A sliding wing of a track machine rides on two parallel arms. One part has to tie the arms together and pass an actuator's push into them.

Datum: the arms' top plane, midway between them, level with the actuator's pin.
- The arms are 30 mm square, 250 mm apart, with a groove along the top for M6 nuts.
- The pin stands 54 mm up and 70 mm toward the front arm. It pushes or pulls along the arms with up to 360 N.
- The pin's bracket has six M6 clearance holes: 7 mm inboard and 23 mm outboard of the pin, each at 67, 81 and 95 mm toward the front.
- Free length along the arms: 75 mm inboard and 39 mm outboard of the pin.
- Left and right wings are mirror images; 40 parts a year in all.

The job is flat, so the part is a flat plate: 5052-H32, 6 mm thick, laser-cut, tapped and anodised. It measures 272 × 56 mm, from 20 mm inboard to 36 mm outboard of the pin.

Two 6.6 mm holes over each arm, 30 mm apart, keep the arms square to the plate. The bracket's six holes are tapped M6 right through, so the plate can be turned over for the other wing.

The push lies 55 mm from the front arm, which takes 360 × 195 / 250 = 281 N. That bends the plate in its own plane with 281 × 0.055 = 15 N m, only about 6 MPa beside the tapped holes. The push also twists the plate, since the pin stands 51 mm above its mid-plane: 360 × 0.051 = 18 N m. Even if the front arm took all of it, the shear would be 18,360 / (0.31 × 56 × 6²) = 29 MPa, about a third of what 5052-H32 bears before it yields. The thickness serves this twist and the threads. The pin stands 48 mm above the plate, so one row of three screws pulls with 360 × 48 / 30 = 576 N, or 192 N on each 6 mm long thread.

CAD program (CadQuery, mm):

```python
"""Tie plate."""

import cadquery as cq

SIDES = {-1: "left", 1: "right"}
CLEAR = {3: 3.4, 4: 4.5, 5: 5.5, 6: 6.6, 8: 9, 10: 11}
DECK_Y = 275
ARM_DY = 125
TIE_T = 6
ACTUATOR_L = 280
SLIDE_PIN_X = 285
PUSH_X = SLIDE_PIN_X + ACTUATOR_L
TIE_X, TIE_SCREW_XS, PUSH_SCREW_YS = (545, 601), (558, 588), (180, 194, 208)

TIE_SCREWS = [(x - PUSH_X, s * ARM_DY) for x in TIE_SCREW_XS for s in SIDES]
PUSH_SCREWS = [(x - PUSH_X, y - DECK_Y) for x in TIE_SCREW_XS for y in PUSH_SCREW_YS]

result = (
    cq.Workplane("XY")
    .center(sum(TIE_X) / 2 - PUSH_X, 0)
    .rect(TIE_X[1] - TIE_X[0], 2 * ARM_DY + 22)
    .extrude(TIE_T)
    .edges("|Z")
    .fillet(4)
    .faces(">Z")
    .workplane(origin=(0, 0, TIE_T))
    .pushPoints(TIE_SCREWS)
    .hole(CLEAR[6])
    .pushPoints(PUSH_SCREWS)
    .hole(6)
)
```
